A worm gearmotor sits with its hollow shaft on the end of a drum's shaft and must be kept from turning. Two of these parts tie it to the steel arm that carries the drum.

The arm's outer face and the motor's face are parallel, 100 mm apart. Seen along the shaft, the two fixing points lie 50 mm above its axis and 50 mm to either side. Both arm and motor have 9 mm through holes there, and M8 screws come in from the outer sides. Between the faces, a flange bearing reaches up to 34 mm above the axis.

The motor's peak torque is 165 N m, and it can reverse. The motor weighs 16 kg, and its centre of mass lies about 165 mm to one side of the shaft. The shaft carries most of that weight.

Indoors, dusty, painted. 80 a year.

The motor's weight hangs to one side and turns it too, with 157 N x 0.165 m = 26 N m. In one direction that adds to the peak torque and makes 191 N m.

Each fixing point lies 71 mm from the shaft, so two of them share this with 191/(2 x 0.0707) = 1350 N each. That force acts sideways on a bar 100 mm long and held square at both ends, which gives 1350 x 50 mm = 67.5 N m at each end.

Round S235 bar of 20 mm carries it. At the tapped ends its section is 765 mm³ and sees 88 MPa, under two fifths of yield. The bar's edge stays 6 mm clear of the bearing's height.

Length is the gap itself: 100 mm, sawn square, because the end faces set the motor parallel to the arm. Both ends are drilled and tapped M8, 25 mm deep. One thread takes the screw through the arm, the other the long screw through the motor, so the motor comes off while the bars stay in place.

The part in FreeCAD (millimetres):

```python
"""Torque standoff."""

import FreeCAD as App
import Part
from FreeCAD import Vector

RIGHT = Vector(1, 0, 0)
LEFT = Vector(-1, 0, 0)
PRESS_STUD = 100
PIVOT_BAR = {"d": 20}


def drill(shape, d, spot, way, depth):
    return shape.cut(Part.makeCylinder(d / 2, depth, spot, way))


def standoff(length):
    stud = Part.makeCylinder(PIVOT_BAR["d"] / 2, length, Vector(0, 0, 0), RIGHT)
    return drill(stud, 8, Vector(length, 0, 0), LEFT, min(length, 25))


stud = standoff(PRESS_STUD)
stud = drill(stud, 8, Vector(0, 0, 0), RIGHT, 25)

result = stud
Part.show(result)
```
